Two ribs under the arched soundboard of a mandolin spread the bridge's load along the grain, and 1,200 are needed a year. Measured from the rib's middle, the soundboard's inner face is straight for 16 mm each way and then falls away on a 330 mm radius; the hollow is 220 mm long there. The bridge stands 5 mm from the middle and presses with up to 250 N on two feet, one over each rib, while the soundboard between them must stay light enough to vibrate.

Half the bridge load, 125 N, falls on each rib. As a lone beam of 180 mm, 6 mm wide and 8 mm deep, it would see 125 × 180 / 4 / 64 = 88 MPa, more than spruce stands. So it can't replace the arch; glued to it, it stiffens the top and passes the load along.

Spruce is stiff for its weight, and the grain runs along the bar. The bar is routed from board in one outline, with the glued edge cut to the soundboard's curve less 0.05 mm for glue. It therefore goes on without being sprung into place.

The depth is greatest in the middle, near the bridge, and falls in one smooth arc to 2.5 mm at the ends. That saves mass and avoids a sudden step in stiffness. At 180 mm the bar stops about 20 mm short of the hollow's edge at each end.

The part in FreeCAD (millimetres):

```python
"""Tone bar."""

import FreeCAD as App
import Part
from FreeCAD import Vector
from math import cos, radians, sin

EDGE = 5
GLUE = 0.05  # glue line in the joints
ARCH = [(260, -15), (180, 15)]  # from the crown to the flat border
ARCH_RUN = 32
HOLLOW_R = 99
TOP_T = 4.8
BAR_L = 180
BAR_W = 6
BAR_H = 8
BAR_END = 2.5

ARCH_H = sum(radius * (1 - cos(radians(angle))) for radius, angle in ARCH)


def hollow(thickness):
    """Radius of the inner arch, from the crown to the gluing rim."""
    rise = ARCH_H - thickness + EDGE
    return (HOLLOW_R**2 + rise**2) / (2 * rise)


def tone_bar_face():
    """Its glued edge follows the hollow of the top."""
    radius = hollow(TOP_T) - GLUE
    angle = (BAR_L - ARCH_RUN) / 2 / radius
    mid_x, mid_y = ARCH_RUN / 2 + radius * sin(angle / 2), -GLUE - radius * (1 - cos(angle / 2))
    end_x, end_y = ARCH_RUN / 2 + radius * sin(angle), -GLUE - radius * (1 - cos(angle))
    z = -BAR_W / 2
    top_right = Vector(ARCH_RUN / 2, -GLUE, z)
    end_right = Vector(end_x, end_y, z)
    low_right = Vector(end_x, end_y - BAR_END, z)
    low_left = Vector(-end_x, end_y - BAR_END, z)
    end_left = Vector(-end_x, end_y, z)
    top_left = Vector(-ARCH_RUN / 2, -GLUE, z)
    edges = [
        Part.Arc(top_right, Vector(mid_x, mid_y, z), end_right).toShape(),
        Part.LineSegment(end_right, low_right).toShape(),
        Part.Arc(low_right, Vector(0, -BAR_H, z), low_left).toShape(),
        Part.LineSegment(low_left, end_left).toShape(),
        Part.Arc(end_left, Vector(-mid_x, mid_y, z), top_left).toShape(),
        Part.LineSegment(top_left, top_right).toShape(),
    ]
    return Part.Face(Part.Wire(edges))


result = tone_bar_face().extrude(Vector(0, 0, BAR_W))
Part.show(result)
```
